- Carries one end of a switch housing on a cabinet's mounting plate, and earths its tie rods. The same part must serve both ends, facing opposite ways.
- Datum: shaft axis and the housing's end face, which is 78 mm wide and 36 mm high, centred on the axis.
- Plate: 55 mm below the axis. Two M6 bolts, 50 mm apart, 11.25 mm out from the end face.
- Two M4 tie rods at 33 mm across and 8 mm up, and diagonally opposite; their nuts clamp the bracket to the housing.
- A 25 mm shaft collar turns through the bracket. Lugs behind it reach 15.2 mm radius and must stay in.
- Load: 150 N sideways on the handle's tip, 152 mm above the shaft. That is 23 Nm about the shaft, shared by two brackets. The side force itself goes into the cabinet's wall, where the handle's sleeve turns in a disc.
- Indoors, in a cabinet. 100,000 a year.

An angle of 1.5 mm S235 does this, made in a progressive die and zinc plated so that the feet make earth contact.

Half of 23 Nm over bolts 50 mm apart lifts one bolt with 230 N. The bolt sits 9.75 mm from the upright, so half the foot's width, 37.5 mm, bends with 2,240 Nmm on 14 mm³. That is 160 MPa, against a yield of 235.

The upright has four rod holes of 4.5 mm, although only two are used. The diagonal pair changes over when the bracket is turned round, so one die serves both ends.

The 26 mm shaft hole clears the collar by 0.5 mm and still covers the lugs by 2.2 mm. The foot's slots are 7 mm wide, open at the edge, and end 4.75 mm clear of the bend, so bending doesn't distort them.

The part in CadQuery (millimetres):

```python
"""Bracket. Stands on the plate at y = -AXIS_H, with its foot toward +z."""

import cadquery as cq

AXIS_H = 55
BODY_L = 140
ROD_AT = (33, 8)
ROD_HOLE = 4.5
FOOT_L, BRACKET_W, BRACKET_T, BRACKET_R, BRACKET_TOP = 176.5, 75, 1.5, 1.5, 16
SLOT_X, SLOT_Y, SLOT_W = 162.5, 50, 7  # for two M6 bolts in the mounting plate, which also earth bracket and rods; FOOT_L and SLOT_X are measured over both brackets
DRUM_D = 26

foot = (FOOT_L - BODY_L) / 2
bracket = (
    cq.Workplane("YZ")
    .polyline([
        (-AXIS_H, 0),
        (BRACKET_TOP, 0),
        (BRACKET_TOP, BRACKET_T),
        (BRACKET_T - AXIS_H, BRACKET_T),
        (BRACKET_T - AXIS_H, foot),
        (-AXIS_H, foot),
    ])
    .close()
    .extrude(BRACKET_W / 2, both=True)
    .edges(cq.selectors.NearestToPointSelector((0, BRACKET_T - AXIS_H, BRACKET_T)))
    .fillet(BRACKET_R)
    .edges(cq.selectors.NearestToPointSelector((0, -AXIS_H, 0)))
    .fillet(BRACKET_R + BRACKET_T)
)
bracket = (
    bracket.copyWorkplane(cq.Workplane("XY"))
    .circle(DRUM_D / 2)
    .rarray(2 * ROD_AT[0], 2 * ROD_AT[1], 2, 2)  # one bracket serves both ends
    .circle(ROD_HOLE / 2)
    .cutBlind(BRACKET_T)
)
bracket = (
    bracket.copyWorkplane(cq.Workplane("XZ", origin=(0, -AXIS_H, foot)))
    .rarray(SLOT_Y, 1, 2, 1)
    .slot2D(FOOT_L - SLOT_X + SLOT_W, SLOT_W, 90)
    .cutBlind(-BRACKET_T)
)

result = bracket
```
